Inside a stamping die, a tapping unit and a sprung strip table need one common footing on the lower shoe. Datum: shoe middle; x right, y back, z from the shoe's top. Sizes in mm.

- Shoe: left edge x −160; M8 threads at (−135/−92, −23/45), (0, 11), (44, 11); 12 mm holes under the table's guide pins, whose feet locate the base; an oil channel under both taps.
- Die plates, from x −64 to 92, leave y −28.5 to 50.5 free.
- Tapping unit: rests at z 43, foot 100 wide about y 11, x −167 to −73. It slides out to −x. Below it hang a 20 screw at (−120, 11), through the shoe; an 8 stop pin at (−150, 39), 6 long, which sets home; and taps at (24, 24.5) and (14.75, −5.75), up to 6 long.
- Its clamps: M8 at (−131/−82, −45/67), 6 mm dowels at (−118.5/−94.5, −45/67). Each clamp bridges from the unit's foot to a heel of its own, 3 wide and 88 long, which stands on the base.
- Table: 78 wide, underside z 23.5, sinks 3.5. Guide pins 12 at (97.5, −5.5/27.5), (−58, 8.5); springs 19 at (−22/62, −11/33); shoulder bolts 10 x 10, heads 16 x 7 below, at (83, 11), (−39, 8.5).
- Thrust: 2.3 kN at the screw, down and then up.
- Tapping oil must drain.
- 12 a year.

Two levels are asked for: a low floor under the table and a seat at 43 mm for the unit. I make them in one piece, a 20 mm plate with a pedestal at its left end. The screw's downward thrust then passes straight into the shoe, and no joint can upset the unit's height. The thrust puts about 0.5 MPa on the seat. The four clamp screws, at 17 kN each, press harder: half their force goes through the clamps' two heels, 34 kN on 530 mm², or about 64 MPa. C45 bears that unhardened.

The plate is 78 mm wide, 0.5 mm clear of the die plates each side. The pedestal ends at x = −72, short of them, and can widen to 134 mm for the clamp screws.

Everything that hangs from the unit needs a way out to the left: a 24 mm slot for the screw, a channel 10 mm deep for the taps, and an 8.5 mm slot whose closed end stops the pin at home.

Counterbores from below take the shoulder bolts' heads and limit the table's rise. Two 9 mm holes drain the oil. The base is milled from both sides; underside and pedestal are ground, as they set the height.

The model, in CadQuery:

```python
"""Tapping base."""

import cadquery as cq


def across(offset, *xs):
    """Places on both sides of the tapping unit's centre line."""
    return [(x, UNIT_Y + side * offset) for x in xs for side in (-1, 1)]


def mirrored(*half):
    """An outline about the tapping unit's centre line, from (x, half width, corner radius)."""
    return [(x, UNIT_Y - w, r) for x, w, r in half] + [(x, UNIT_Y + w, r) for x, w, r in reversed(half)]


def station(number, offset=(0, 0)):
    return PILOT_X + offset[0], FIRST_Y - number * FEED + offset[1]


PITCH = {8: 1.25}
TAP_DRILL = {8: 6.8}
THREAD_DEPTH = {8: 20}
CLEARANCE = {8: 9}
COUNTERBORE = {8: 14}
SINK = 8.5  # M8 heads lie this deep
DOWEL_D = 8
UNIT_DOWEL_D = 6
SHOULDER_D = 10
SHOULDER_HEAD_D = 16
EDGE = 0.8
DEBURR = 0.25
CORNER_R = 1  # takes the edge off the corners at the mouth of the screw's slot
REAM_UNDER = 0.02
STRIP_T = 2.5
LIFT = 3
FEED, FIRST_Y, PILOT_X = 16.75, 125, 24
SMALL = (-9.25, 3.25)  # the M3 hole of the stamped part, from its M8 hole
PARALLEL_H, SHOE_T, DIE_BACKING_T, DIE_T = 55, 40, 12, 25
Z_BACKING = PARALLEL_H + SHOE_T
Z_DIE = Z_BACKING + DIE_BACKING_T
Z_STRIP = Z_DIE + DIE_T
SHOE_W = 320
UNIT_Y = 11
DRAIN_D = 9
LIMIT_BOLT_L = 10
DIE_GAP = 79
DRIVE = (-120, UNIT_Y)
SPINDLES = [station(6), station(8, SMALL)]
STOP_PIN = (-150, UNIT_Y + 28)
STOP_PIN_PROUD = 6
TAIL_HOLE_D = 24
BASE_T, STRIP_ROOM = 20, 0.5  # the room over and beside the lifted strip
FLOAT_TRAVEL = LIFT + STRIP_ROOM
Z_UNIT = Z_STRIP + LIFT + STRIP_T + STRIP_ROOM
PEDESTAL_X, PEDESTAL_W, PEDESTAL_H, FLOAT_END = -72, 134, Z_UNIT - Z_BACKING, 116
FLOAT_W = DIE_GAP - 1
PEDESTAL = [(-SHOE_W / 2, PEDESTAL_W / 2, 2), (PEDESTAL_X, PEDESTAL_W / 2, 2)]
BASE_OUTLINE = mirrored(*PEDESTAL, (PEDESTAL_X, FLOAT_W / 2, 9.5), (FLOAT_END, FLOAT_W / 2, 3))
WAY_OUT = -SHOE_W / 2 - 15  # all slots for what hangs out of the unit run out on this side
BETWEEN_TAPS = 8.5
FLOAT_GUIDES = [*across(16.5, 97.5), (-58, BETWEEN_TAPS)]
FLOAT_PIN_D = 12
LIMIT_BOLTS = [(83, UNIT_Y), (-39, BETWEEN_TAPS)]
FLOAT_SPRINGS = across(22, -22, 62)
FLOAT_SPRING_HOLE_D = 20
BASE_SCREWS = across(34, -135, -92) + [(0, UNIT_Y), (44, UNIT_Y)]
TAP_SLOT_DEPTH = 10
TAP_CHANNEL_Y = (-10, 31)
CLAMP_Y = 56
CLAMP_SCREW_XS, CLAMP_DOWEL_XS = (-131, -82), (-118.5, -94.5)
CLAMP_SCREWS, CLAMP_DOWELS = across(CLAMP_Y, *CLAMP_SCREW_XS), across(CLAMP_Y, *CLAMP_DOWEL_XS)


def plate(points, height):
    """A plate from its outline; the third number at a corner is its radius."""
    body = cq.Workplane("XY").polyline([p[:2] for p in points]).close().extrude(height)
    for x, y, r in points:
        body = body.edges(cq.selectors.NearestToPointSelector((x, y, height / 2))).fillet(r)
    return body


def way_out(at, width, z0, z1):
    """Room for what hangs out of the tapping unit, from home until it is off the die."""
    return (
        cq.Workplane("XY", origin=((at[0] + WAY_OUT) / 2, at[1], z0))
        .slot2D(at[0] - WAY_OUT + width, width)
        .extrude(z1 - z0)
    )


top = PEDESTAL_H

# Plates, with the slot for the drive screw's tail
base = (
    plate(BASE_OUTLINE, BASE_T)
    .union(plate(mirrored(*PEDESTAL), top))
    .cut(way_out(DRIVE, TAIL_HOLE_D, 0, top))
)
slot_mouth = cq.selectors.BoxSelector(
    (-SHOE_W / 2 - 1, UNIT_Y - TAIL_HOLE_D / 2 - 1, 0),
    (-SHOE_W / 2 + 1, UNIT_Y + TAIL_HOLE_D / 2 + 1, top),
)
base = base.edges("|Z").edges(slot_mouth).fillet(CORNER_R)
base = base.faces("<Z").edges().chamfer(DEBURR)
base = base.faces(">Z").edges().chamfer(EDGE)

# Holes from the top; the threads are drilled three pitches further
base = (
    base.faces(">Z").workplane(origin=(0, 0, 0))
    .pushPoints(BASE_SCREWS).cboreHole(CLEARANCE[8], COUNTERBORE[8], top - BASE_T + SINK)
    .pushPoints(CLAMP_SCREWS).cboreHole(TAP_DRILL[8], 8, THREAD_DEPTH[8], THREAD_DEPTH[8] + 3 * PITCH[8])
    .pushPoints(CLAMP_DOWELS).hole(UNIT_DOWEL_D - REAM_UNDER)
    .pushPoints(FLOAT_GUIDES).hole(FLOAT_PIN_D)
    .pushPoints(FLOAT_SPRINGS).hole(FLOAT_SPRING_HOLE_D)
    .pushPoints(LIMIT_BOLTS).hole(SHOULDER_D + 0.5)
    .pushPoints(SPINDLES).hole(DRAIN_D)
)

# Room for the limit bolts' heads, from below
base = base.cut(
    cq.Workplane("XY")
    .pushPoints(LIMIT_BOLTS)
    .circle((SHOULDER_HEAD_D + 1) / 2)
    .extrude(BASE_T + FLOAT_TRAVEL - LIMIT_BOLT_L)
)

# Channel for the taps
base = base.cut(
    cq.Workplane("XY", origin=(WAY_OUT, TAP_CHANNEL_Y[0], top - TAP_SLOT_DEPTH))
    .box(PEDESTAL_X + 15 - WAY_OUT, TAP_CHANNEL_Y[1] - TAP_CHANNEL_Y[0], TAP_SLOT_DEPTH, centered=False)
)

# The stop slot's end meets the unit's stop pin at home
base = base.cut(way_out((STOP_PIN[0] - 0.25, STOP_PIN[1]), DOWEL_D + 0.5, top - STOP_PIN_PROUD - 1, top))

result = base
```
